- Needed: 5,000 a year, for a hand-tightened drill chuck.
- Job: the front of the turning sleeve. The user grips it, and its inside wedges three jaws onto the drill.
- Datum: the chuck's front face is z = 0; z runs rearward.
- Jaws: backs slope 20° to the axis and are rounded to 10 mm radius. Their line passes radius 11.5 mm at z = 3.5. Fully back, this slope ends at z = 29.5, radius 21 mm. Fully forward, they stand 9.5 mm out of the front.
- Jaw guide: lies just inside the same slope, then 40 mm across to z = 34.5.
- Drive pin: reaches radius 20.9 mm at z = 37.
- Rear sleeve: plain nose 42.4 mm across, z = 34.5 to 39.5; M44 × 1 external thread, z = 39.5 to 46; register 44.495 mm, z = 48 to 51.5; shoulder at z = 51.5, 47.5 mm across; tightened to 80 N·m, about 15 kN.
- Loads: 12 kN forward, about 8 kN outward from each jaw.
- Outside diameter 55 mm at most; chips and oil.

The jaws slide on the inside under load, so it must be hard and true, while the thread should stay tough. 42CrMo4 allows both: I turn and knurl it from bar, harden only the cone, and grind cone, register and seat.

The cone slopes 20° a side, from a 23 mm mouth at z = 3.5 to 42.9 mm at z = 30.8, just past the end of the open jaws' backs. A short cylindrical land ahead of it avoids a sharp edge at the mouth.

A thread can't centre to hundredths, so a 44.5 mm bore with 0.005 mm of clearance does that, and the thread only pulls the rear face home. A 2 mm relief ends the thread. The ring over it has about 370 mm² under the knurl, so 12 kN of jaw thrust gives 33 MPa. The preload presses on the rear seat, about 175 mm², with 86 MPa.

The outside is 50 mm, with a diamond knurl from z = 20 back for the hand and a tapered nose that narrows to about 35 mm.

The part in build123d (millimetres):

```python
"""Hood."""

from math import cos, pi, radians, sin, tan
from build123d import *

ROOM = 0.2  # between faces that pass each other
FINE_EDGE = 0.3
KNURL_PITCH, KNURL_ANGLE, KNURL_DEPTH = 1.2, 30, 0.3
KNURL_SINK = 0.02  # of the tips under the nominal radius
HOOD_D, HOOD_L, HOOD_EDGE = 50, 51.5, 0.8
NOSE_D, NOSE_L, NOSE_EDGE = 35, 20, 0.7
MOUTH_D, MOUTH_L = 23, 3.5
CONE_ANGLE = 20  # a side, as the jaws' backs slope
SLOPE = tan(radians(CONE_ANGLE))
CHAMBER_D = 42.9  # also the thread's core
THREAD_D = 44
THREAD_START = 39.5
RELIEF_W, HOOD_RELIEF_D = 2, 44.4
HOOD_RELIEF_Z = THREAD_START - RELIEF_W
REGISTER_D = 44.5
REGISTER_Z = 48
HOOD_THREAD_END = REGISTER_Z - ROOM


def cone_z(d):
    """Where the hood's inner cone is d across."""
    return MOUTH_L + (d - MOUTH_D) / 2 / SLOPE


NOSE_RIM_R = NOSE_D / 2 + NOSE_EDGE * (HOOD_D - NOSE_D) / 2 / NOSE_L


def corner(sketch, r, z):
    """The corner of a half section that lies at radius r and height z."""
    return sketch.vertices().sort_by_distance((r, z, 0))[0]


def knurled_bar(d, start, end):
    """A bar covered in pyramids from start to end, with their tips just under d."""
    teeth = round(pi * d * cos(radians(KNURL_ANGLE)) / KNURL_PITCH)
    rows = round((end - start) * 2 * sin(radians(KNURL_ANGLE)) / KNURL_PITCH)
    levels = [-1] + [start + k * (end - start) / rows for k in range(-1, rows + 2)]

    def node(i, k):  # tips and roots alternate round the bar and along it
        r = d / 2 - (KNURL_DEPTH if (i + k) % 2 else KNURL_SINK)
        return r * cos(pi * i / teeth), r * sin(pi * i / teeth), levels[k]

    facets = [[node(i, k) for i in range(2 * teeth)] for k in (0, len(levels) - 1)]
    for k in range(len(levels)):
        for i in range(k % 2, 2 * teeth, 2):
            facets += [[node(i, k), node(i + side, k), node(i, row)] for side in (-1, 1) for row in (k - 1, k + 1) if 0 <= row < len(levels)]
    return Solid(Shell([Face(Wire.make_polygon(facet)) for facet in facets]))


with BuildPart() as hood:
    with BuildSketch(Plane.XZ) as section:
        Polygon((MOUTH_D / 2, 0), (NOSE_D / 2 - NOSE_EDGE, 0), (NOSE_RIM_R, NOSE_EDGE), (HOOD_D / 2, NOSE_L),
                (HOOD_D / 2, HOOD_L), (REGISTER_D / 2, HOOD_L), (REGISTER_D / 2, HOOD_THREAD_END),
                (THREAD_D / 2, HOOD_THREAD_END), (THREAD_D / 2, THREAD_START),
                (HOOD_RELIEF_D / 2, THREAD_START), (HOOD_RELIEF_D / 2, HOOD_RELIEF_Z),
                (CHAMBER_D / 2, HOOD_RELIEF_Z), (CHAMBER_D / 2, cone_z(CHAMBER_D)), (MOUTH_D / 2, MOUTH_L), align=None)
        chamfer(corner(section, HOOD_D / 2, HOOD_L), HOOD_EDGE)
        chamfer(corner(section, MOUTH_D / 2, 0), ROOM)
        chamfer(corner(section, REGISTER_D / 2, HOOD_L), FINE_EDGE)
    revolve(axis=Axis.Z)
    add(knurled_bar(HOOD_D, NOSE_L, HOOD_L - HOOD_EDGE), mode=Mode.INTERSECT)

result = hood.part
```
